A lidar looks out of a robot through a slot between two steel decks, and behind it one can see into the machine. Please design the partition that closes that view on each side; one design should serve left and right. The decks are 20 mm apart. Datum: centre of the lower deck, front at −y. The partition follows the line from (34, −108) to (229, 30), and its mirror image. The lower deck has M4 threads at (69, −98) and (208, 0), which lie 12 mm in front of that line. The lidar, whose head is 56 mm across, stands at (0, −160) and sees 240 degrees, so up to 30 degrees behind its own cross line. The deck reaches 233 mm to each side. A light ring fills the deck's outer 38 mm forward of y = −25. Its 3 mm lead passes the outer end of the partition on the +x side, at x = 227. The slot ends at y = 31 on both sides, where the robot's skirt begins; the skirt's inner face is there 233 mm from the middle. There is no load beyond wiping and vibration. Reflections would disturb the lidar. Two per robot, 600 a year.

Seen from the lidar, the line lies between 40 and 57 degrees behind its cross line, outside the 30 degrees that it scans. A plain upright sheet can therefore close the view without shading the beam. Two walls alone leave the middle open, though: they end 84 mm apart and the lidar's head covers only 56 mm of that, so from straight ahead one still sees in through 14 mm on each side of it, and through more from an angle. A third wall of the same section, 80 mm long, therefore stands across the middle at y = −102, one per robot and 300 a year. It too lies more than 40 degrees behind the cross line, and it leaves only a slit of under 2 mm beside each side wall. I ask the lower deck's designer for two more M4 threads to hold it, at (±25, −114).

I cut each wall from 2 mm steel and bend it once. The wall is 20 mm high, the full distance between the decks, so its height is toleranced downward. A side wall is 219 mm long, 10 mm short of the line at each end, which keeps the foot on the deck and lets the ring's lead pass. It also leaves 14 mm open between each outer end, at (±221, 24), and the skirt, and there one still sees in behind the wall. So I close each of these gaps with a block of black closed-cell foam, 16 mm long, 8 mm thick and 20 mm high, which is glued to the deck and has a slit for the lead on the +x side. The foot reaches 18 mm forward and has two 4.5 mm holes, 170 mm apart (50 mm in the middle wall) and 6 mm from its edge. It passes inside the light ring and clears the ring's end by over 5 mm.

The side wall is symmetrical about its middle, so the same part fits left and right. Black powder coat keeps reflections down.

The model below is the side wall. The middle wall is a piece of its own, which the program builds in the same way as `middle_wall`; the foam blocks are cut from strip and aren't drawn. The part in FreeCAD (millimetres):

```python
"""Gap wall. The origin is the middle of the wall's line, on top of the lower deck; x runs along the wall, and the foot points to -y."""

import math
import FreeCAD as App
import Part
from FreeCAD import Vector


SKIRT_Z1 = 222
DECK = 5
SHEET = 2
LOWER_DECK_Z = 197
LOWER_DECK_TOP = LOWER_DECK_Z + DECK
GAP_WALL, GAP_WALL_FOOT, GAP_WALL_PITCH = ((34, -108), (229, 30)), 18, 170
CLEAR = {3: 3.4, 4: 4.5, 5: 5.5, 6: 6.6}  # clearance holes

GAP_WALL_L = math.dist(*GAP_WALL)


def strip(x, foot, height, thickness, radius):
    """The section of a bent sheet, with its foot on z = 0 and its upright centred on y = 0."""
    outer = radius + thickness
    y, z = thickness / 2 - outer, outer  # centre of the bend
    c = math.sqrt(0.5)

    a = Vector(x, -foot, 0)
    b = Vector(x, y, 0)
    b_mid = Vector(x, y + outer * c, z - outer * c)
    d = Vector(x, thickness / 2, z)
    e = Vector(x, thickness / 2, height)
    f = Vector(x, -thickness / 2, height)
    g = Vector(x, -thickness / 2, z)
    g_mid = Vector(x, y + radius * c, z - radius * c)
    h = Vector(x, y, thickness)
    i = Vector(x, -foot, thickness)

    edges = [
        Part.LineSegment(a, b),
        Part.Arc(b, b_mid, d),
        Part.LineSegment(d, e),
        Part.LineSegment(e, f),
        Part.LineSegment(f, g),
        Part.Arc(g, g_mid, h),
        Part.LineSegment(h, i),
        Part.LineSegment(i, a),
    ]
    return Part.Face(Part.Wire([edge.toShape() for edge in edges]))


def gap_wall(length, pitch):
    section = strip(-length / 2, GAP_WALL_FOOT, SKIRT_Z1 - LOWER_DECK_TOP, SHEET, SHEET)
    wall = section.extrude(Vector(length, 0, 0))
    holes = [
        Part.makeCylinder(CLEAR[4] / 2, SHEET + 2, Vector(x, 6 - GAP_WALL_FOOT, -1))
        for x in (pitch / 2, -pitch / 2)
    ]
    return wall.cut(holes)


result = gap_wall(GAP_WALL_L - 20, GAP_WALL_PITCH)  # the side wall, for left and right
Part.show(result)
```
